Design the blade for the rotors that turn anticlockwise, seen from above. Each rotor has two, folding on pivots 38 mm from its axis.

In hover a rotor must lift 92 N at about 2,200 rpm, for no more than 4.3 N m. At its peak it gives about 180 N near 3,070 rpm. The next rotor's axis is 1,000 mm away, so stay within 480 mm of your own.

The pivot is an 8 mm shoulder screw in a bought bush, 10 mm outside and 8 mm long, pressed into an H7 seat. The hub's two plates are 11 mm apart; that gap also holds a 0.5 mm washer, 28 mm across, on each face and a spring washer that takes 0.7 mm. The hub's block, 30 mm wide, begins 17 mm inboard of the pivot. The blade must swing 95 degrees either way.

It flies in rain and dust, and rental crews will damage some: 600 a year.

Pairs must match in mass and twist, and breakages mean spares, so I mould the blade. PPS with 40% glass is stiff and takes up hardly any water, so pitch and balance hold in the wet.

The tip is 420 mm from the pivot, 458 mm from the rotor's axis. The chord grows to 75 mm and narrows to 20 at the tip, while pitch falls from 20 to 8 degrees. Thickness runs from 6.4 to 1.8 mm, greatest at 28% of the chord, which brings the mass forward. The tip rises 7.5 mm, so centrifugal pull relieves part of the bending from lift.

The boss is 29 mm across and 9.3 mm thick, what the washers leave of the gap, and clears the block by 2.5 mm. It is cored from both faces to a 5 mm web so that it cools evenly. A solid shank, 28 x 5.6 mm, leaves it with 2 mm fillets. The bore is moulded at 9.8 mm and reamed to 10 in a jig.

CAD program (FreeCAD, mm):

```python
"""Blade left."""

import math
import FreeCAD as App
import Part
from FreeCAD import Vector

UP = Vector(0, 0, 1)
SIDES = (1, -1)
BUSH_D = 10
BLADE_BOSS_D = 29
BLADE_BOSS_T = 9.3
BLADE_BLEND_L, BLADE_BLEND_W, BLADE_BLEND_T, BLADE_BLEND_R, BLADE_CORE_R = 38, 28, 5.6, 2, 1.5
BLADE_LAND, BLADE_PEAK, GATE_FLAT = 1, 0.55, 0.1  # thickest at 28% of the chord, which brings the mass forward
BLADE_ROWS = [(9, 11, 22, 0, 5, 0), (15, 14, 28, 0, 5.6, 0), (36, 17, 35, 6, 6.4, 0.5), (67, 22, 50, 16, 6.4, 1), (102, 28, 70, 20, 6.3, 1.5), (132, 30, 75, 19, 6.1, 2), (172, 30, 70, 16, 5.7, 3),
              (232, 29, 60, 13, 5, 4), (285, 27, 53, 11.5, 4.2, 5), (332, 25, 47, 10, 3.4, 5.5), (372, 22, 40, 9, 2.7, 6.5), (402, 19, 31, 8.5, 2.1, 7), (420, 14, 20, 8, 1.8, 7.5)]  # x from the pivot, leading edge, chord, pitch angle, thickness, rise


def slope(angle):
    return math.tan(math.radians(angle))


def rounded(corners):
    """Lines and arcs through (point, radius) corners."""
    points, edges, ends = [p for p, _ in corners], [], []
    for k, (b, r) in enumerate(corners):
        if not r:
            ends.append((b, None, b))
            continue
        u, v = (points[k - 1] - b).normalize(), (points[(k + 1) % len(points)] - b).normalize()
        half = u.getAngle(v) / 2
        ends.append((b + u * (r / math.tan(half)), b + (u + v).normalize() * (r / math.sin(half) - r), b + v * (r / math.tan(half))))
    for k, (a, m, b) in enumerate(ends):
        if m is not None:
            edges.append(Part.Arc(a, m, b).toShape())
        edges.append(Part.makeLine(b, ends[(k + 1) % len(ends)][0]))
    return edges


def outline(corners):
    """A face in the XZ plane from (x, z) or (x, z, radius) corners."""
    return Part.Face(Part.Wire(rounded([(Vector(c[0], 0, c[1]), c[2] if len(c) > 2 else 0) for c in corners])))


def turned(profile):
    """Revolves (r, z) or (r, z, radius) corners about z."""
    return outline(profile).revolve(Vector(0, 0, 0), UP, 360)


def blade_camber(row, hand, u):
    """The mean line's point at u, from 0 at the leading edge to 1 at the trailing edge."""
    x, nose, chord, pitch, _, rise = row
    y = nose - u * chord * math.cos(math.radians(pitch))
    arch = 0.16 * chord * u * (1 - u) * min(pitch / 8, 1)
    return Vector(x, hand * y, rise + (y - nose + 0.4 * chord) * slope(pitch) + arch)


def spline(points, spots):
    curve = Part.BSplineCurve()
    curve.interpolate(Points=points, Parameters=spots)
    return curve.toShape()


def blade_section(row, hand):
    spots = [0.0, 0.03, 0.1, 0.2, 0.33, 0.5, 0.67, 0.83, 0.94, 1.0]
    peak, fullness = (BLADE_PEAK, 1) if row[3] > 10 or row[0] > 100 else (0.75, 0.7) if row[3] else (1, 0.5)  # aerofoil, neck, and the oval shank
    thick = [BLADE_LAND + (row[4] - BLADE_LAND) * math.sin(math.pi * u ** peak) ** fullness if 0 < u < 1 else BLADE_LAND for u in spots]
    upper, lower = ([blade_camber(row, hand, u) + Vector(0, 0, s * t / 2) for u, t in zip(spots, thick)] for s in SIDES)
    return Part.Wire([spline(upper, spots), Part.makeLine(upper[-1], lower[-1]), spline(lower, spots), Part.makeLine(lower[0], upper[0])])


def blade_blend():
    """Leads the boss's faces and sides into the shank."""
    rim, half = BLADE_BOSS_D / 2 - 0.2, BLADE_BOSS_T / 2
    side = [(rim - 2, half), (rim, half), (rim + 0.4, BLADE_BLEND_T / 2, BLADE_BLEND_R), (BLADE_BLEND_L - 10, BLADE_BLEND_T / 2, 20)]
    ring = turned([*side, (BLADE_BLEND_L, 0), *[(c[0], -c[1], *c[2:]) for c in side[::-1]]])
    ring = ring.rotated(Vector(0, 0, 0), UP, 180)  # the seam lies on the side that is cut away

    # the sides draw in by 3 degrees, up and down from the middle
    wide, height = BLADE_BLEND_W / 2, BLADE_BOSS_T
    narrow = wide - height * slope(3)
    corners = [(wide, 0), (narrow, height), (-narrow, height), (-wide, 0), (-narrow, -height), (narrow, -height), (wide, 0)]
    sides = Part.Face(Part.makePolygon([Vector(0, y, z) for y, z in corners])).extrude(Vector(2 * BLADE_BLEND_L, 0, 0))
    return ring.common(sides)


def blade_moulding(hand):
    """Hand 1 turns anticlockwise. Blades are paired by their moment. The shank is solid, and flutter begins at 4,500 rpm or more."""
    r, half, bore, web = BLADE_BOSS_D / 2, BLADE_BOSS_T / 2, BUSH_D / 2, 2.5
    blade = Part.makeLoft([blade_section(row, hand) for row in BLADE_ROWS], True, False, False, 8)
    blade = blade.fuse(turned([(0, -half), (r - 0.2, -half), (r, -0.2), (r - 0.2, half), (0, half)]))
    blade = blade.fuse(blade_blend()).removeSplitter()
    for s in SIDES:  # the boss is cored from both sides
        blade = blade.cut(turned([(bore + 3.6, s * web, BLADE_CORE_R), (r - 1.7, s * web, BLADE_CORE_R), (r - 1.6, s * half), (bore + 3.4, s * half)]))
    blade = blade.cut(Part.makeCylinder(bore, 2 * BLADE_BOSS_T, Vector(0, 0, -BLADE_BOSS_T)))  # H7 for the wrapped bush, ISO 3547
    return blade.cut(Part.makeBox(GATE_FLAT + 1, 2 * r, 2 * r, Vector(-r - 1, -r, -r)))  # the gate's flat


hand = 1

result = blade_moulding(hand)
Part.show(result)
```
